A robot's travel gearbox stands upright on a saddle, and its pinion reaches down through the saddle to a module 3 rack. Design the piece between gearbox and saddle. The gearbox axis is the datum; the rack runs along x.

- Gearbox: 90 mm pilot, 12 mm long; four M8 threads on a 108 mm circle, at 45 degrees to x. Its motor adapter above is 130 mm square.
- Saddle: flat top with an 84 mm hole for the pinion, and four M10 threads at x ±82, y ±45 mm.
- The fitter must be able to move the gearbox toward or away from the rack by 2 mm, to set 0.15 mm of backlash.
- Load at the teeth: 9 kN along x and 3.3 kN in y, at peak.
- 60 a year.

The pilot needs a close bore square to the seat, so this is a milled job on a laser-cut blank of 15 mm S235, 200 × 128 mm. The thickness takes the whole 12 mm pilot.

The gearbox is screwed on from below. Its M8 heads sit in counterbores 15 mm wide and 9 deep, so the plate still lies flat on the saddle; 6 mm stays under each head.

Four slots, 11 mm wide with 4 mm of travel in y, set the backlash. At x ±82 their 20 mm washers pass 7 mm outside the motor adapter, so a key comes straight down.

Friction holds the setting. The teeth push with √(9² + 3.3²) = 9.6 kN. Four M10 screws at about 27 kN each, with a friction of 0.15, hold 16 kN. A 0.5 mm chamfer leads the pilot into its bore.

The part in FreeCAD (millimetres):

```python
"""Drive plate."""

import FreeCAD as App
import Part
from FreeCAD import Vector
from math import cos, radians, sin

SIDES = (-1, 1)
CLEARANCE = {4: 4.5, 6: 6.6, 8: 9, 10: 11, 12: 13.5, 16: 17.5}
COUNTERBORE = {8: (15, 9), 10: (18, 11), 12: (20, 13)}
LEAD_IN = 0.5


def circle(diameter, count, start=0.0):
    angles = [radians(start + 360 * k / count) for k in range(count)]
    return [(diameter / 2 * cos(a), diameter / 2 * sin(a)) for a in angles]


def grid(dx, dy, x=0.0, y=0.0):
    return [(x + i * dx / 2, y + j * dy / 2) for i in SIDES for j in SIDES]


def slot(x, y, travel, width, height):
    """An upright slot with its long way along y."""
    r, h = width / 2, travel / 2
    a, b = Vector(x + r, y - h, 0), Vector(x + r, y + h, 0)
    c, d = Vector(x - r, y + h, 0), Vector(x - r, y - h, 0)
    outline = [
        Part.LineSegment(a, b),
        Part.Arc(b, Vector(x, y + h + r, 0), c),
        Part.LineSegment(c, d),
        Part.Arc(d, Vector(x, y - h - r, 0), a),
    ]
    wire = Part.Wire([curve.toShape() for curve in outline])
    return Part.Face(wire).extrude(Vector(0, 0, height))


LIGHT_GEARBOX = {"pilot": 90, "pcd": 108, "screw": 8}  # travel; DIN 5480 W32 x 2 x 14
DRIVE_PLATE, DRIVE_PLATE_SLOTS, MESH_ADJUST = (200, 128, 15), grid(164, 90), 4
LIGHT_BOLTS = circle(LIGHT_GEARBOX["pcd"], 4, 45)

box = LIGHT_GEARBOX
size = DRIVE_PLATE
bore_x = 0
slots = DRIVE_PLATE_SLOTS
screw = 10

piece = Part.makeBox(size[0], size[1], size[2], Vector(-size[0] / 2, -size[1] / 2, 0))
corners = [e for e in piece.Edges if e.BoundBox.ZLength > size[2] / 2]
piece = piece.makeFillet(4, corners)

# Pilot bore, chamfered at the top
bore_r = box["pilot"] / 2
piece = piece.cut(Part.makeCylinder(bore_r, size[2], Vector(bore_x, 0, 0)))
piece = piece.cut(Part.makeCone(bore_r, bore_r + LEAD_IN, LEAD_IN, Vector(bore_x, 0, size[2] - LEAD_IN)))

for x, y in slots:
    piece = piece.cut(slot(x, y, MESH_ADJUST, CLEARANCE[screw], size[2]))

# Gearbox screws, sunk from below
seat_d, seat_depth = COUNTERBORE[box["screw"]]
for x, y in LIGHT_BOLTS:
    piece = piece.cut(Part.makeCylinder(CLEARANCE[box["screw"]] / 2, size[2], Vector(x, y, 0)))
    piece = piece.cut(Part.makeCylinder(seat_d / 2, seat_depth, Vector(x, y, 0)))

result = piece.removeSplitter()
Part.show(result)
```
